Below a conveyor's bend the empty belt runs back. Two like pieces in line, 120 a year, support its outer edge and keep it from lifting. Radii are from the curve's centre; height 0 is the belt's underside.

- Belt: 13 thick, outer edge at 977.4. It bears on the inner side of the bend, so this edge should run free. It enters at 90° and leaves at 0°.
- Cross bars of 20 diameter with 14 necks in 12.4 grooves, at radius 955, axes at -25: at 1.5, 17.25, 42.5, 47.5, 72.75 and 88.5°.
- The frame's wall is at radius 997.3; a cross bar at 45° begins 53 above, other supports 85 above.
- For cleaning, the pieces leave by hand through the straight bays beside the bend. These are at least 310 wide, 1,095 and 1,275 long, and open below once the belt and its return rollers are out.
- The load is belt weight, under 20 N per metre.
- Washed at 60 °C.

Each piece spans 44°. Its chord is about 740 mm and it takes up about 107 mm of width, so it can be drawn into either bay and lowered. A single 90° piece, with a chord near 1,395 mm, would fit neither.

The section is a UHMW-PE channel on a 12 mm foot. The wall stands 2 mm clear of the belt, and the lip covers 8 mm of it with 2 mm of headroom. The lip flares over about the last 50 mm at both ends to lead the edge in.

The bars are not spaced alike under the two halves. One extra slot, so that there are slots for both patterns, lets a single shape serve both places. The slots are L-shaped, and the belt's drag keeps the foot hooked under the necks. The one that the belt meets first has a 13.7 mm throat and snaps on, so the piece grows away from it. The shape is routed from nested blanks, and the snap seat is drilled last.

The part in FreeCAD (millimetres):

```python
"""Return track outer."""

import math
import FreeCAD as App
import Part
from FreeCAD import Vector

CURVE_R = 825  # belt centre line; its inner edge is at 2.2 belt widths
CURVE_ANGLE = 90
HALF_W = 175  # centre line to the outer face of a side
BELT_W = 304.8
BELT_T = 13
SHEET_T = 2.7
SPACER_D = 20
SPACER_LEN = 2 * (HALF_W - SHEET_T)
SPACER_ZS = (-25, -60)
CURVE_SPACERS = [CURVE_ANGLE / 2 + k * 18.5 for k in (-1.5, -0.5, 0.5, 1.5)]
RETURN_ARC, RETURN_OVERHANG = 44, 1.5  # degrees of each half of a return track, and past its end spacers
LOW_SPACERS = sorted(b for a in (RETURN_OVERHANG, CURVE_SPACERS[0], RETURN_ARC - RETURN_OVERHANG) for b in (a, CURVE_ANGLE - a))  # the cross bars' angles
NECK_D = 14  # the necks of the spacers (the cross bars), which seat the track's foot
CURVE_POST_T = 10
STRIP_W, STRIP_H, STRIP_YS, SEAT_PLAY = 12, 38, (-130, 0, 130), 0.4
LEAD_IN = 3
SEAT_Z = SPACER_ZS[0] + NECK_D / 2  # top of a spacer's neck
BAYONET_H, TOE_REACH = NECK_D + SEAT_PLAY, 8  # the toes reach past the middle of the spacers, hot or cold
CATCH_D, CATCH_THROAT = 14.5, NECK_D - 0.3  # one toe of each strip springs over its spacer, under a push of about 60 N
TRACK_GROWTH = 6
TRACK_ROOM = NECK_D / 2 + TRACK_GROWTH
TRACK_SLOT_LEN = 56
TRACK_PLAY = 0.5
TRACK_BACK = SPACER_LEN / 2 - CURVE_POST_T - TRACK_PLAY
LIP_Y, LIP_T = 144, 7  # the tracks' lips hold down 8 of each edge of the belt
FLARE_Y = 156
RETURN_FLARE_LEN = 45  # these tracks have no straight leads
LIP_BEVEL_D, LIP_BEVEL_RUN = 16, (1 / 3, 4 / 3)  # lead-in under the lip, in lengths of the flare
LEDGE_BEVEL_Y, LEDGE_BEVEL_OUT = 150.5, 1  # the ledge's lead-in ends beside the wall in a cone, whose axis stands off the track's end
TRACK_WALLS = {-1: BELT_W / 2 + 0.2, 1: BELT_W / 2 + 2}  # the belt bears on the inner wall
BELT_ROOM = BELT_T + 2
TRACK_TOP = BELT_ROOM + LIP_T
FAR = 1
Z = Vector(0, 0, 1)


def at_station(shape, angle):
    """A shape moved to a station of the curve; its x points along the carry run, its y away from the curve's centre."""
    turn = App.Placement(Vector(), App.Rotation(Z, -angle))
    return shape.transformed((turn * App.Placement(Vector(0, CURVE_R, 0), App.Rotation())).toMatrix())


def round_curve(section, arc=CURVE_ANGLE):
    """A section (y from the centre line, z) carried back round the curve from its end."""
    points = [Vector(CURVE_R + y, 0, z) for y, z in section]
    return Part.Face(Part.makePolygon(points + points[:1])).revolve(Vector(), Z, arc)


def bevel_slot(first, last, d, height):
    """A slot between two centres, d wide at its start and narrowing at 45 degrees along its height."""
    length = first.distanceToPoint(last)
    wires = []
    for r, z in ((d / 2, 0), (d / 2 - abs(height), height)):
        wires.append(Part.Wire([
            Part.makeCircle(r, Vector(length, 0, z), Z, -90, 90),
            Part.makeLine(Vector(length, r, z), Vector(0, r, z)),
            Part.makeCircle(r, Vector(0, 0, z), Z, 90, 270),
            Part.makeLine(Vector(0, -r, z), Vector(length, -r, z)),
        ]))
    place = App.Placement(first, App.Rotation(Vector(1, 0, 0), last - first))
    return Part.makeLoft(wires, True, True).transformed(place.toMatrix())


CURVE_ENDS = ((0, -1), (CURVE_ANGLE, 1))  # the angle of each end, and the way out of the curve
RETURN_TURNS = (0, CURVE_ANGLE - RETURN_ARC)  # the half that the belt meets first, turned back so far, is the other half
RETURN_RUN = (((RETURN_TURNS[1], -1), CURVE_ENDS[1]), LOW_SPACERS[-1], (LOW_SPACERS[-3], LOW_SPACERS[1] + RETURN_TURNS[1], LOW_SPACERS[-2]))


def bayonet(back, front, height=BAYONET_H):
    """An L-shaped slot about a spacer's neck. A strip is dropped on and pushed along the travel; the belt's drag keeps its toe under the spacer."""
    drop = Part.makeBox(front - TOE_REACH, 2 * HALF_W, STRIP_H, Vector(-front, -HALF_W, SEAT_Z - STRIP_H))
    push = Part.makeBox(front + back, 2 * HALF_W, height, Vector(-front, -HALF_W, SEAT_Z - height))
    return drop.fuse(push).removeSplitter()


def catch(front):
    """The slot that locates a strip: a narrow throat, and a round seat behind it that takes the belt's drag."""
    seat = Part.makeCylinder(CATCH_D / 2, 2 * HALF_W, Vector(0, -HALF_W, SPACER_ZS[0]), Vector(0, 1, 0))
    return bayonet(0, front, CATCH_THROAT).fuse(seat).removeSplitter()


def curve_way(section, ends, anchor, hooked):
    """A strip or track of the curve, its running face at z = 0, caught on one spacer and hooked under the others."""
    bar = round_curve(section, ends[1][0] - ends[0][0])
    for angle, way in ends:  # lead-ins
        x = way * LEDGE_BEVEL_OUT
        lead_in = bevel_slot(Vector(x, -LEDGE_BEVEL_Y, 0), Vector(x, LEDGE_BEVEL_Y, 0), 2 * (LEAD_IN + LEDGE_BEVEL_OUT), -LEAD_IN - LEDGE_BEVEL_OUT / 2)
        bar = bar.cut(at_station(lead_in, angle))
    bar = bar.cut(at_station(catch(TRACK_SLOT_LEN), anchor))
    for angle in hooked:
        bar = bar.cut(at_station(bayonet(TRACK_ROOM, TRACK_SLOT_LEN - TRACK_ROOM), angle))
    return bar


LEDGE_UNDER = SPACER_ZS[0] + SPACER_D / 2  # from a track's running face to the top of the spacers
FOOT_YS = (STRIP_YS[-1] - STRIP_W / 2, STRIP_YS[-1] + STRIP_W / 2)  # the flanks of a track's foot


def track_section(side):
    """A channel round the belt's edge, on a foot in the spacers' grooves."""
    wall, (a, b) = TRACK_WALLS[side], FOOT_YS
    points = [(a, -STRIP_H), (b, -STRIP_H), (b, LEDGE_UNDER), (TRACK_BACK, LEDGE_UNDER), (TRACK_BACK, TRACK_TOP), (LIP_Y, TRACK_TOP), (LIP_Y, BELT_ROOM), (wall, BELT_ROOM), (wall, 0), (a, 0)]
    return [(side * y, z) for y, z in points]


def flare_angle(length):
    return math.degrees(math.atan2(FLARE_Y - LIP_Y, length))


def track(side, flare_len, ends, *seating):
    """Wall and lip are flared at both ends, to steer the belt's edge in and under."""
    flare = [(0, 0), (0, FLARE_Y), (2 * flare_len, 2 * LIP_Y - FLARE_Y), (2 * flare_len, 0)]
    flank = App.Placement(Vector(0, FLARE_Y, 0), App.Rotation(Z, -flare_angle(flare_len)))
    bevel = [flank.multVec(Vector(share * flare_len, LEAD_IN - LIP_BEVEL_D / 2, 0)) for share in LIP_BEVEL_RUN]
    bar = curve_way(track_section(side), ends, *seating)
    for angle, way in ends:
        points = [Vector(-way * back, side * y, 0) for back, y in flare]
        mouth = Part.Face(Part.makePolygon(points + points[:1])).extrude(Vector(0, 0, STRIP_H))
        bar = bar.cut(at_station(mouth, angle))
        first, last = [Vector(-way * p.x, side * p.y, BELT_ROOM) for p in bevel]
        bar = bar.cut(at_station(bevel_slot(first, last, LIP_BEVEL_D, LEAD_IN + 1), angle))
    return bar.removeSplitter()


result = track(FAR, RETURN_FLARE_LEN, *RETURN_RUN)
Part.show(result)
```
